Each arm of our spraying quadcopter folds sideways about a vertical pin. Design the pin.

Heights are from the arm's axis. The arm's tongue carries two bushes of 6 mm bore, whose flanges end at +12 and −12 mm. The fork's upper cheek has a 10 mm bore from about +12 to +21 mm, and its lower cheek a 6 mm bore from about −12 to −21 mm. Under the lower cheek come a 0.5 mm shim, a spring stack 3 mm high and an M6 locknut 7 mm high.

The springs' 1,300 N must press the tongue on the lower cheek, to give friction when the arm is folded. Latched for flight, the pin also takes about 700 N sideways. Chemical mist reaches it; 1,600 a year.

To press the tongue downward, the pin's head has to reach the upper bush and not rest on the upper cheek. So the head is a plain cylinder of 9.96 mm that slides in the cheek's 10 mm bore and bears on the bush's flange at +12 mm. It ends flush at +21 mm, and a 4 mm hex socket is broached into it.

The shank is 5.96 mm. Its thread starts at −22.5 mm, so both bushes and the lower cheek bear on plain metal. It ends at −32.5 mm, about 1 mm beyond the nut.

The springs load the thread to 1,300 N / 20 mm² = 65 MPa, and the side load is small in shear. That allows free-cutting 303 stainless, which also stands the mist. Thread, shank and head are turned in one chucking, which keeps the two journals in line.

The model, in build123d:

```python
"""Pivot screw. Head and plain shank are the journals. The head slides through the upper cheek and bears on the bush, so that the disc springs
clamp the tongue on the lower cheek: their friction holds a folded arm."""

import math
from build123d import *

PLATE_GAP = 42
TONGUE_H = 22
BUSH_FLANGE = 1
PIVOT_D = 6
PIVOT_HEAD_D = 10
PIVOT_PLAY = 0.04
PIVOT_TIP = -32.5
PIVOT_KEY = (4, 4)
CUT = Mode.SUBTRACT


def polar(r, angle):
    return r * math.cos(math.radians(angle)), r * math.sin(math.radians(angle))


def outline(points, plane=Plane.XY):
    return plane * Face(Wire.make_polygon(points))


def half_section(points):
    """Radius and height, for a revolve about z."""
    return outline(points, Plane.XZ)


def rod(d, z0, z1, at=((0, 0),), mode=Mode.ADD, plane=Plane.XY):
    """Cylinders from z0 to z1 along the plane's normal, in the part that is being built."""
    with Locations(*[plane.location * Pos(x, y, (z0 + z1) / 2) for x, y in at]):
        Cylinder(d / 2, abs(z1 - z0), mode=mode)


def hole(d, z0, z1, at=((0, 0),), plane=Plane.XY):
    rod(d, z0, z1, at, CUT, plane)


PIVOT_SEAT = TONGUE_H / 2 + BUSH_FLANGE
PIVOT_SHANK_R, PIVOT_HEAD_R = (PIVOT_D - PIVOT_PLAY) / 2, (PIVOT_HEAD_D - PIVOT_PLAY) / 2
PIVOT_PROFILE = [(PIVOT_SHANK_R - 0.7, PIVOT_TIP), (PIVOT_SHANK_R, PIVOT_TIP + 0.7), (PIVOT_SHANK_R, PIVOT_SEAT), (PIVOT_HEAD_R - 0.3, PIVOT_SEAT),
                 (PIVOT_HEAD_R, PIVOT_SEAT + 0.3), (PIVOT_HEAD_R, PLATE_GAP / 2)]


def hexagon(flats, z0, z1, mode=Mode.ADD, plane=Plane.XY):
    extrude(outline([polar(flats / math.sqrt(3), 60 * i) for i in range(6)], plane.offset(z0)), z1 - z0, dir=plane.z_dir, mode=mode)


with BuildPart() as screw:
    revolve(half_section([(0, PIVOT_TIP), *PIVOT_PROFILE, (0, PLATE_GAP / 2)]))
    flats, deep = PIVOT_KEY
    hexagon(flats, PLATE_GAP / 2 - deep, PLATE_GAP / 2, CUT)
    hole(flats - 0.2, PLATE_GAP / 2 - deep - 1, PLATE_GAP / 2)      # room for the broach's chips

result = screw.part
```
